- The part is the see-through roof of a bench-top dust hood, lying flat in its top frame.
- Frame opening: 690 x 1,020 mm. A groove 5.6 mm wide and 9 mm deep runs round all four sides; the corner pieces fill the corners outside the opening.
- The roof slides in from one long side before the last rail is fitted, and has no other fixing.
- Load: its own weight, and 1 kg that someone puts down in the middle.
- Below it a tall needle is drawn out by hand. The middle may sag by 10 mm at most.
- Temperature 15 to 30 °C, changing humidity, some solvent vapour.
- 60 a year; no tooling budget.

Sag decides the thickness. In 5 mm acrylic, supported on four sides, the roof sinks about 2.6 mm under its own weight and 1.8 mm more under 1 kg: 4.4 mm in all. In 3 mm sheet the same sum gives about 16 mm, beyond the limit, and the sheet would rattle in a 5.6 mm groove. Acrylic creeps, so the sag will increase with time, but more than half of the 10 mm is in reserve.

The sheet must also be free to grow. I take 3.5 mm off the short side and 5 mm off the long one, measured between the groove floors. That gives 704.5 x 1,033 mm overall. Even when it lies fully to one side, the opposite edge still rests in the groove by 4 mm or more.

Each corner has a square notch, so the sheet clears the corner pieces. It has no holes, since the grooves hold it. A laser cuts the outline from clear sheet without tooling. It leaves stress in the edges, which would craze in solvent vapour, so the cut sheet is annealed for a few hours at 70 to 80 °C, lying flat, and cooled slowly.

The model, in build123d:

```python
"""Roof panel."""

from build123d import *

CUT = Mode.SUBTRACT


def row(centre, pitch, count):
    return [centre + (k - (count - 1) / 2) * pitch for k in range(count)]


HOOD_DEEP = 750
HOOD_LONG = 1080
MEMBER = 30
SILL_HIGH = 33
GROOVE_DEEP = 9
SHORT_RAIL = HOOD_DEEP - 2 * MEMBER
LONG_RAIL = HOOD_LONG - 2 * MEMBER
PANEL, PANEL_PLAY = 5, 0.005  # extruded acrylic, 4.75 to 5.25 thick (ISO 7823-2); it has 5 mm a metre of room to grow
VENT_D, VENT_PITCH, VENT_COUNT, VENT_ROWS = 20, 42, 23, (32, 512)
PLUG_WINDOW, PLUG_WINDOW_AT = (100, 160), (925, 185)  # this window and the vents are for the hood's rear pane; the roof has neither


def growth(length):
    """The room that a pane is left to grow in, to the half millimetre."""
    return round(2 * PANEL_PLAY * length) / 2


wide = SHORT_RAIL
high = LONG_RAIL
rear = False

wide, high = wide - growth(wide), high - growth(high)
with BuildPart() as pane:
    with BuildSketch():
        Rectangle(wide + 2 * GROOVE_DEEP, high)
        Rectangle(wide, high + 2 * GROOVE_DEEP)
        if rear:
            with Locations(*[(u, v - high / 2) for u in row(0, VENT_PITCH, VENT_COUNT) for v in VENT_ROWS]):
                Circle(VENT_D / 2, mode=CUT)
            with Locations((PLUG_WINDOW_AT[0] - HOOD_LONG / 2, PLUG_WINDOW_AT[1] - SILL_HIGH - high / 2)):
                RectangleRounded(*PLUG_WINDOW, VENT_D / 2, mode=CUT)
    extrude(amount=PANEL / 2, both=True)

result = pane.part
```
